Front housing of a hanging spring balancer; 20,000 a year, indoors, oil mist. Origin: spindle axis in the rear joint plane, Z forward, Y up, mm.
- Drum inside: radius 66.5 up to Z 14, narrowing to 41 at Z 47. Its 3 mm rope must stay in the groove when slack, and be seen and changed from outside.
- Spindle: 14.9 journal through the front; 28 head in front of Z 55.1.
- Rear cover: 141.5 spigot; M4 screws at radius 76.5, at 30°, 150°, 270°.
- Hanger: vertical 8 mm shaft at X −36.5, Z 30; its 16 mm washer pulls up at Y 55.
- Pawl: M5 screw at (−15.5, 19.5), seat Z 58.8, 260 N sideways; spring 13.8 across, its 0.8 leg at (−6.6, 16.3).
- Rope drops at X −41, Z 42.5, moving to X −62.6, Z 13.7. Its 25 mm buffer stops at Y −43.5.
- Chain: 10 mm pin at (22, 79.5).
- Hanger and chain: 440 N each.

One piece has to join the hanger, spindle, pawl and chain, so I die-cast it in A380 with 3 mm walls, drawn along Z.

- The outside follows the drum's cone, 148 mm across at the rim and 88 mm at the front.
- Two side windows show the rope. They run down to the parting at Z 9, so the die halves shut them off without slides. The hanger's boss and the rope's mouth do need slides.
- Ribs inside stand 2 mm off the drum, less than the rope's 3 mm.
- The rope's slot slants with its travel and has a rounded lip. A scoop below it takes the buffer's shoulder.
- The boss guides the swivel shaft over 16.5 mm.
- Under the pawl a 2 mm pad inside and a boss outside give the M5 thread 9.8 mm of depth. A low shroud surrounds the pawl's spring.
- The chain lug is 6 mm thick round a 12.5 mm hole: 440/(2 × 3.2 × 6) = 11 MPa of tension beside it.

CAD program (build123d, mm):

```python
"""Case."""

from math import acos, atan2, cos, hypot, radians, sin, tan
from build123d import *

WALL, DRAFT, CORE_DRAFT = 3, 1.5, 2
RIM_R, RIM_H, PARTING, BORE_R = 74, 14, 9, 71
FRONT_R, FRONT = 44, 54
EAR_CIRCLE, EAR_R, EAR_H, EAR_FOOT, EAR_BLEND, EAR_START, EARS = 76.5, 6, 15, 6, 4, 30, 3  # the foot in degrees to each side
LUG_AT, LUG_R, LUG_HOLE, LUG_FLARE = (22, 79.5), 10, 12.5, 18
WINDOW_X, WINDOW_TOP, WINDOW_SILL, WINDOW_RISE, WINDOW_R = 26, 6, -22, 17, 4
MOUTH_FRONT_X, MOUTH_REAR_X, MOUTH_END_R, MOUTH_FLOOR, MOUTH_PANEL, MOUTH_BEAD = -47.5, -73.3, 6, -43.5, (-40, -27), 0.6
SLOT_FRONT, SLOT_REAR, SLOT_OUTER, SLOT_INNER, SLOT_R, SLOT_LIP = 49, 4.9, 3.4, 5.3, 3.3, 0.8  # the sides are measured from the rope of a plumb case
KEEPERS, KEEPER_GAP = [(44, 2.5), (94, 2.5), (213, 15), (269, 2.5)], 2  # start and arc in degrees; gap to the drum
BOSS_X, BOSS_Z, BOSS_TOP, BOSS_R, BOSS_TAPER = -36.5, 30, 71.5, 11, 5.5
SWIVEL_SEAT, SWIVEL_POCKET = 55, 17
PAD_Y, PAD_SIZE, MARK_H, ARROW_R, ARROW_ENDS = -28.5, (41, 9), 0.5, 21, (37, 76)
HEAD_PAD_R, HEAD_PAD_H, SHROUD_R, SHROUD_H, SHROUD_GAP = 16, 0.8, (7.3, 8.8, 9.8), 3, (-35, 15)
ROPE_R, ROPE_Z, LEAD, GROWTH = 41, 42.5, 7.2, 5.4  # where the rope leaves the drum; step and rise of the groove in a turn
CREST = 3.6
DRUM_R = 66.5
BEARING_W = 8
BEARING_Z = 29.3
CIRCLIP_T = 1.2
JOURNAL_D = 15
PAWL_AT = (-15.5, 19.5)
PAWL_BOSS = 10.8
PAWL_SEAT = 58.8
PAWL_PAD = (22, 2)
SCREW_D = 5
PAWL_ANCHOR = (9.5, -20)
SHAFT_D = 8
WASHER = (8.4, 16, 1.6)
SHAFT_HOLE = SHAFT_D + 0.2
BUFFER_D = 25
BUFFER_H = 20
BUFFER_R = 4
SLOPE = GROWTH / LEAD
LEAN, CORE_LEAN = tan(radians(DRAFT)), tan(radians(CORE_DRAFT))
BEARING_FRONT = BEARING_Z + 2 * BEARING_W + CIRCLIP_T
MOUTH_SLOPE = (MOUTH_FRONT_X - MOUTH_REAR_X) / (FRONT - PARTING)
PAWL_ANCHOR_AT = Vector(PAWL_AT) + Vector(PAWL_ANCHOR[0], 0).rotate(Axis.Z, PAWL_ANCHOR[1])
LOW = (Align.CENTER, Align.CENTER, Align.MIN)
HIGH = (Align.CENTER, Align.CENTER, Align.MAX)


def polar(r, angle):
    return Vector(r * cos(radians(angle)), r * sin(radians(angle)))


def rounded(corners):
    """A face from corners (x, y) or (x, y, radius)."""
    with BuildSketch(mode=Mode.PRIVATE) as face:
        with BuildLine():
            FilletPolyline([c[:2] for c in corners], radius=[(*c, 0)[2] for c in corners], close=True)
        make_face()
    return face.sketch


def turned(corners):
    """A solid about Z from corners (r, z) or (r, z, radius)."""
    with BuildPart(mode=Mode.PRIVATE) as solid:
        with BuildSketch(Plane.XZ):
            add(rounded(corners))
        revolve(axis=Axis.Z)
    return solid.part


def ear(r):
    """A screw ear on +X, with a round tip and a blend into the rim on each side."""
    foot, root = polar(RIM_R - 0.3, EAR_FOOT), polar(RIM_R - 2, 2 * EAR_FOOT)
    reach = foot - Vector(EAR_CIRCLE, 0)
    apex = EAR_CIRCLE + r / cos(atan2(reach.Y, reach.X) - acos(r / reach.length))
    return rounded([(apex, 0, r), (foot.X, foot.Y, EAR_BLEND), (root.X, root.Y), (root.X, -root.Y), (foot.X, -foot.Y, EAR_BLEND)])


def rope_x(z):
    """Where the rope hangs when it leaves the drum at depth z."""
    return -ROPE_R - SLOPE * (ROPE_Z - z)


def crest_r(z):
    """The radius of the drum's cone at depth z."""
    return CREST - rope_x(z)


def mouth_x(z):
    return MOUTH_REAR_X + MOUTH_SLOPE * (z - PARTING)


def mouth_outline(inset):
    """The mouth from below; its round end is widest at the parting."""
    back, shift = PARTING - MOUTH_END_R + inset, inset * hypot(1, MOUTH_SLOPE)
    return rounded([(0, back), (0, FRONT), (MOUTH_FRONT_X + shift, FRONT), (mouth_x(back) + shift, back, MOUTH_END_R - inset)])


def buffer_room(wall):
    """The scoop for the buffer's shoulder, or with a wall its bulge inside the case"""
    r = BUFFER_D / 2 + 0.4 + wall
    scoop = turned([(0, wall), (0, -BUFFER_H), (r + 0.6, -BUFFER_H), (r, wall, BUFFER_R + wall)])
    return Plane((-ROPE_R, MOUTH_FLOOR, ROPE_Z), x_dir=(-1, 0, 0), z_dir=(0, 1, 0)) * scoop


def case_room():
    """The hollow of the case: the drum's cone, and the pockets over the mouth and under the swivel."""
    inner, knee, rib = FRONT - WALL, RIM_H - 0.5, DRUM_R + KEEPER_GAP
    over = lambda z: crest_r(z) + KEEPER_GAP * hypot(1, SLOPE)
    with BuildPart(mode=Mode.PRIVATE) as floor_pocket:
        with BuildSketch():
            add(rounded([(-BORE_R, MOUTH_FLOOR + 2.5), (-10, MOUTH_FLOOR + 2.5), (-10, WINDOW_SILL + 3), (-BORE_R, WINDOW_SILL + 3)]))
            Circle(BORE_R - 0.6, mode=Mode.INTERSECT)
        extrude(amount=inner, taper=1)
        split(bisect_by=Plane((MOUTH_FRONT_X + WALL + 1, 0, FRONT), z_dir=(1, 0, -MOUTH_SLOPE)))
    with BuildPart(mode=Mode.PRIVATE) as web_pocket:
        with BuildSketch():
            with Locations((BOSS_X + 1, BORE_R - 15)):
                RectangleRounded(SWIVEL_POCKET + 3, 30, 2)
            Circle(BORE_R - 0.2, mode=Mode.INTERSECT)
        extrude(amount=BOSS_Z - WASHER[1] / 2, taper=CORE_DRAFT)
    with BuildPart(mode=Mode.PRIVATE) as room:
        add(turned([(0, 0), (BORE_R, 0), (BORE_R - RIM_H * CORE_LEAN, knee, 3), (FRONT_R - 1.5, inner, 1.5), (11.3, inner, 1), (11, BEARING_FRONT + 1), (0, BEARING_FRONT + 1)]))
        for start, arc in KEEPERS:  # ribs over the turns keep a slack rope in its groove; the wide one backs the slot's lip
            with BuildSketch(Plane.XZ.rotated((0, 0, start))):
                Polygon((RIM_R, 3), (RIM_R, FRONT), (over(FRONT), FRONT), (rib, FRONT - (rib - over(FRONT)) / SLOPE), (rib + 0.4, 3), align=None)
            revolve(axis=Axis.Z, revolution_arc=arc, mode=Mode.SUBTRACT)
        with Locations((*PAWL_AT, inner)):  # pad that stiffens the wall under the pawl
            Cone(PAWL_PAD[0] / 2 - 1, PAWL_PAD[0] / 2, PAWL_PAD[1], align=HIGH, mode=Mode.SUBTRACT)
        add(floor_pocket.part)
        add(buffer_room(2), mode=Mode.SUBTRACT)
        half = SWIVEL_POCKET / 2
        with BuildSketch(Plane((BOSS_X, SWIVEL_SEAT, BOSS_Z + half), x_dir=(1, 0, 0), z_dir=(0, -1, -0.01))):
            add(rounded([(-half - 0.8, -BOSS_Z - half - 1), (half + 0.8, -BOSS_Z - half - 1), (half, 0, half - 0.5), (-half, 0, half - 0.5)]))
        extrude(amount=35, dir=(0, -1, 0))
        add(web_pocket.part)
    return room.part


def mouth_slot():
    """The long slot in which the rope travels along the drum, with a round lip. The hanging case tips up to 9 degrees; at 2.5 to 5 kg the rope stays clear of it."""
    def outline(grow):
        outer, inner = ((side + grow) * hypot(1, SLOPE) for side in (SLOT_OUTER, SLOT_INNER))
        front, rear, r = SLOT_FRONT + grow, SLOT_REAR - grow, SLOT_R + grow
        return rounded([(rope_x(front) - outer, front, r), (rope_x(rear) - outer, rear, r), (rope_x(rear) + inner, rear, r), (rope_x(front) + inner, front, r)])

    with BuildPart(mode=Mode.PRIVATE) as slot:
        with BuildSketch(Plane.XZ.offset(-MOUTH_FLOOR)):
            add(outline(SLOT_LIP))
        extrude(amount=10, taper=-DRAFT)
        with BuildSketch(Plane.XZ.offset(-MOUTH_FLOOR)):
            add(outline(0))
        extrude(amount=MOUTH_FLOOR - WINDOW_SILL - 10, taper=DRAFT)
        fillet(slot.faces().filter_by(Axis.Y).sort_by(Axis.Y)[1].inner_wires()[0].edges(), SLOT_LIP - 0.05)
    return slot.part


def case_shell():
    """The case as it is cast, before its holes."""
    boss = Plane((BOSS_X, BOSS_TOP, BOSS_Z), x_dir=(0, 0, -1), z_dir=(0, 1, 0))
    with BuildPart(mode=Mode.PRIVATE) as mouth:
        with BuildSketch(Plane.XZ.offset(-MOUTH_FLOOR)):
            add(mouth_outline(0))
        extrude(amount=MOUTH_FLOOR - WINDOW_SILL - 2)
        split(bisect_by=Plane((0, WINDOW_SILL, FRONT), z_dir=(0, -1, -LEAN)))
        with BuildSketch(Plane.XZ.offset(-MOUTH_PANEL[0])):  # sunk panel between two beads
            Rectangle(RIM_R + 5, FRONT - 3.5, align=(Align.MAX, Align.MIN))
            add(mouth_outline(MOUTH_BEAD), mode=Mode.SUBTRACT)
        extrude(amount=MOUTH_PANEL[0] - MOUTH_PANEL[1], mode=Mode.SUBTRACT)
    with BuildPart(mode=Mode.PRIVATE) as windows:
        far = RIM_R + 10
        top = WINDOW_TOP + (far - WINDOW_X) * tan(radians(WINDOW_RISE))
        with BuildSketch(Plane.XY.offset(FRONT)):
            add(rounded([(-WINDOW_X, WINDOW_SILL, WINDOW_R + 1), (-WINDOW_X, WINDOW_TOP, WINDOW_R + 1), (-far, top), (-far, WINDOW_SILL)]))
            add(rounded([(WINDOW_X, -far), (far, -far), (far, top), (WINDOW_X, WINDOW_TOP, WINDOW_R + 1)]))
        extrude(amount=PARTING - FRONT, taper=DRAFT)
        fillet(windows.edges().group_by(Axis.Z)[0], WINDOW_R - 1)
    with BuildPart(mode=Mode.PRIVATE) as web:  # ties the hook boss back to the rim
        with BuildSketch(Plane.XY.offset(PARTING)):
            with Locations((BOSS_X, BOSS_TOP - 20)):
                Trapezoid(2 * (BOSS_R + 40 * tan(radians(BOSS_TAPER))) - 1, 40, 90 - BOSS_TAPER)
        extrude(amount=BOSS_Z - PARTING)
        Cylinder(RIM_R - 0.3, FRONT, align=LOW, mode=Mode.INTERSECT)
    with BuildPart(mode=Mode.PRIVATE) as shroud:  # round the pawl's spring, with a gap for its leg
        bore, crown, base = SHROUD_R
        with BuildSketch(Plane.XZ):
            add(rounded([(bore, 0), (base, 0), (crown, SHROUD_H, 0.8), (bore + 0.1, SHROUD_H)]))
        revolve(axis=Axis.Z, revolution_arc=360 + SHROUD_GAP[0] - SHROUD_GAP[1])
    with BuildPart(mode=Mode.PRIVATE) as case:
        add(turned([(0, 0), (RIM_R - PARTING * LEAN, 0), (RIM_R, PARTING), (RIM_R - (RIM_H - PARTING) * LEAN, RIM_H, 4), (FRONT_R, FRONT), (0, FRONT)]))
        with Locations(boss):
            add(turned([(0, 0), (0, -55), (BOSS_R + 55 * tan(radians(BOSS_TAPER)), -55), (BOSS_R, 0, 1.5)]))
        fillet(case.edges(Select.NEW), 3)
        add(web.part)
        with BuildSketch(Plane.XY.offset(PARTING)) as ears:
            with PolarLocations(0, EARS, EAR_START):
                add(ear(EAR_R))
        extrude(amount=EAR_H - PARTING, taper=DRAFT)
        extrude(ears.sketch, amount=-PARTING, taper=DRAFT)
        with BuildSketch(Plane.XY.offset(PARTING)):  # safety lug, for a shackle
            apex = LUG_R / sin(radians(LUG_FLARE))
            foot = (apex + 2 * LUG_R) * tan(radians(LUG_FLARE))
            with Locations(LUG_AT):
                add(rounded([(0, apex, LUG_R), (-foot, -2 * LUG_R), (foot, -2 * LUG_R)]))
        extrude(amount=EAR_H - PARTING, taper=3)
        with Locations((*LUG_AT, PARTING)):
            Cone(LUG_HOLE / 2 - 0.2, LUG_HOLE / 2 + 0.2, EAR_H - PARTING, align=LOW, mode=Mode.SUBTRACT)
        add(windows.part, mode=Mode.SUBTRACT)
        add(mouth.part)
        fillet(case.edges().group_by(Axis.Z)[-1], 0.8)
        add(case_room(), mode=Mode.SUBTRACT)
        add(mouth_slot(), mode=Mode.SUBTRACT)
        add(buffer_room(0), mode=Mode.SUBTRACT)
        with Locations((0, 0, FRONT)):
            Cone(HEAD_PAD_R, HEAD_PAD_R - HEAD_PAD_H, HEAD_PAD_H, align=LOW)
        with Locations((*PAWL_AT, FRONT)):
            Cone(PAWL_BOSS / 2 + 0.2, PAWL_BOSS / 2, PAWL_SEAT - FRONT, align=LOW)
            add(shroud.part, rotation=(0, 0, SHROUD_GAP[1]))
        with BuildSketch(Plane.XY.offset(FRONT)):  # number pad, and the signs by which the pull is set
            with Locations((0, PAD_Y)):
                SlotOverall(*PAD_SIZE)
            with Locations((8.5, 28.5), (25.5, 17.5)):
                SlotOverall(6, 1)
            with Locations((25.5, 17.5)):
                SlotOverall(6, 1, rotation=90)
            SlotArc(CenterArc((0, 0), ARROW_R, ARROW_ENDS[0], ARROW_ENDS[1] - ARROW_ENDS[0], mode=Mode.PRIVATE), 1)
            with Locations(*[Location(polar(ARROW_R, end), end + way) for end, way in zip(ARROW_ENDS, (-90, 90))]):
                RegularPolygon(2, 3)
        extrude(amount=MARK_H)
    return case.part


with BuildPart() as case:
    add(case_shell())
    Hole(JOURNAL_D / 2)
    with PolarLocations(EAR_CIRCLE, EARS, EAR_START):
        Hole(4 / 2)  # M4
    with Locations((*PAWL_AT, PAWL_SEAT)):
        CounterSinkHole(SCREW_D / 2, SCREW_D / 2 + 0.15, counter_sink_angle=90)  # M5
    with Locations(PAWL_ANCHOR_AT):
        Hole(1 / 2)
    with Locations(Plane((BOSS_X, BOSS_TOP, BOSS_Z), z_dir=(0, 1, 0))):
        Cylinder(SHAFT_HOLE / 2, BOSS_TOP - SWIVEL_SEAT, align=HIGH, mode=Mode.SUBTRACT)

result = case.part
```
